A small robot vacuum meets furniture nose first, and this piece is the front of its side wall. Heights are from the floor, radii from the body's centre.

- Covers 65° to each side of straight ahead, between side walls that end at 66.2°.
- Those walls have a radius of 125 mm at 14 mm height and lean inward by 0.8°. It should run on flush with them.
- The upper body's top beside it is a flat dome of 2,200 mm radius, its apex at 57.3 mm over the centre. The band's top should continue it.
- Rests on a ledge of the upper body at 51.9 mm, which ends at radius 122.4 mm.
- Held to four seats in the base at 42 mm height, on radius 118.3 mm, at ±24° and ±59°. Each is a socket 5.7 mm across with a 2.9 mm hole, reached from below.
- Over each seat the ledge has a slot 5.9 mm wide, open outward from radius 115.35 mm.
- Hides the base's rim, radius 122.9 mm, up to 15.5 mm.
- Repeated bumps from 0.6 kg at 0.17 m/s.
- Must come off with a screwdriver when scuffed.
- 200,000 a year.

A bump carries only ½ × 0.6 × 0.17² = 0.009 J, so the wall needs toughness and a good surface more than strength. ABS, injection moulded, gives both.

The wall is 1.8 mm thick and runs from 14 mm up to the ledge. There it turns inward to radius 118 mm, in a top about 2 mm thick that lies on the ledge. This carries a downward push straight into the upper body. The top edges are rounded, 1 mm inside and 0.8 mm outside.

Four posts hang from the top, through the ledge's slots, to the base's seats. They are 5.5 mm across at the root and 5.3 mm at the tip, so they drop into the 5.7 mm sockets and locate the band. Each has a cored pilot for a 2.6 mm self-tapping screw from below, so no screw shows. The band ends at about 65°, leaving a seam to each side wall, about 1.9 mm wide at the foot and 2.8 mm at the top, that hides small errors in the arc.

The part in FreeCAD (millimetres):

```python
"""Front band."""

import math

import FreeCAD as App
import Part
from FreeCAD import Vector

BODY_R = 125
WALL = 1.8
DRAFT = 0.8
RIM_Z = 14  # lower edge of shell and band
CROWN_R = 2200  # the whole top is a flat dome
WING_Z = 57.3
BAND_R = 118  # inner edge of the front band
BAND_ANGLE = 65
LEDGE_Z = 51.9
SMALL, LARGE = 2.3, 2.6  # self-tapping screws
PILOT = {SMALL: 1.8, LARGE: 2.05}
BOSS = {SMALL: 4.7, LARGE: 5.4}
BAND_POST_R, BAND_POST_ANGLES = 118.3, (-59, -24, 24, 59)
POST_Z = 42


def polar(r, angle):
    return r * math.cos(math.radians(angle)), r * math.sin(math.radians(angle))


def dome(apex, r):
    """Height of a dome of the top at radius r."""
    return apex - CROWN_R + math.sqrt(CROWN_R**2 - r**2)


def wall_r(z):
    """Outer radius of the side wall at height z."""
    return BODY_R - (z - RIM_Z) * math.tan(math.radians(DRAFT))


BAND_POSTS = [polar(BAND_POST_R, a - 90) for a in BAND_POST_ANGLES]


def rounded(before, corner, after, radius):
    """Start, middle and end of the arc that rounds off a corner."""
    a = (before - corner).normalize()
    b = (after - corner).normalize()
    half = a.getAngle(b) / 2
    length = radius / math.tan(half)
    middle = (a + b).normalize() * (radius / math.sin(half) - radius)
    return corner + a * length, corner + middle, corner + b * length


def post(d, z0, z1, at, draft):
    """Round posts or holes, d across at z0 and narrowing by the draft toward z1."""
    high = abs(z1 - z0)
    radii = (d / 2, d / 2 - high * math.tan(math.radians(draft)))
    low, top = radii if z1 > z0 else radii[::-1]
    return [Part.makeCone(low, top, high, Vector(x, y, min(z0, z1))) for x, y in at]


def pilots(screw, z0, z1, at):
    """Cored holes for self-tapping screws, with a lead-in at z0."""
    holes = post(PILOT[screw] + 0.05, z0, z1, at, 0.55)
    return holes + post(PILOT[screw] + 0.65, z0, z0 + math.copysign(0.45, z1 - z0), at, 45)


def front_sector(angle, z0, z1, draft):
    """The front sector from z0 up to z1, its two radial sides leaning inward by the draft."""
    x, y = polar(2 * BODY_R, angle - 90)
    points = [(0, 0), (-x, y), (-x, -2 * BODY_R), (x, -2 * BODY_R), (x, y), (0, 0)]
    face = Part.Face(Part.makePolygon([Vector(px, py, z0) for px, py in points]))
    # moving the tip forward moves both sides inward alike
    shift = (z1 - z0) * math.tan(math.radians(draft)) / math.sin(math.radians(angle))
    return face.extrude(Vector(0, -shift, z1 - z0))


edge = wall_r(dome(WING_Z, BODY_R))
inner = Vector(BAND_R + 0.1, 0, dome(WING_Z, BAND_R))
outer = Vector(edge, 0, dome(WING_Z, edge))
ledge = Vector(BAND_R, 0, LEDGE_Z)
rim = Vector(BODY_R, 0, RIM_Z)

inner_arc = rounded(ledge, inner, outer, 1)
outer_arc = rounded(inner, outer, rim, 0.8)
corners = [
    outer_arc[2],
    rim,
    Vector(BODY_R - WALL, 0, RIM_Z),
    Vector(wall_r(LEDGE_Z) - WALL, 0, LEDGE_Z),
    ledge,
    inner_arc[0],
]
edges = [
    Part.Arc(*inner_arc).toShape(),
    Part.LineSegment(inner_arc[2], outer_arc[0]).toShape(),
    Part.Arc(*outer_arc).toShape(),
]
edges += [Part.LineSegment(a, b).toShape() for a, b in zip(corners, corners[1:])]
profile = Part.Face(Part.Wire(edges))

band = profile.revolve(Vector(0, 0, 0), Vector(0, 0, 1), 360)
band = band.common(front_sector(BAND_ANGLE + 0.1, RIM_Z - 1, 60, 0.6))
band = band.multiFuse(post(BOSS[LARGE] + 0.1, LEDGE_Z, POST_Z, BAND_POSTS, 0.6)).removeSplitter()
for hole in pilots(LARGE, POST_Z, LEDGE_Z - 1.4, BAND_POSTS):
    band = band.cut(hole)

result = band
Part.show(result)
```
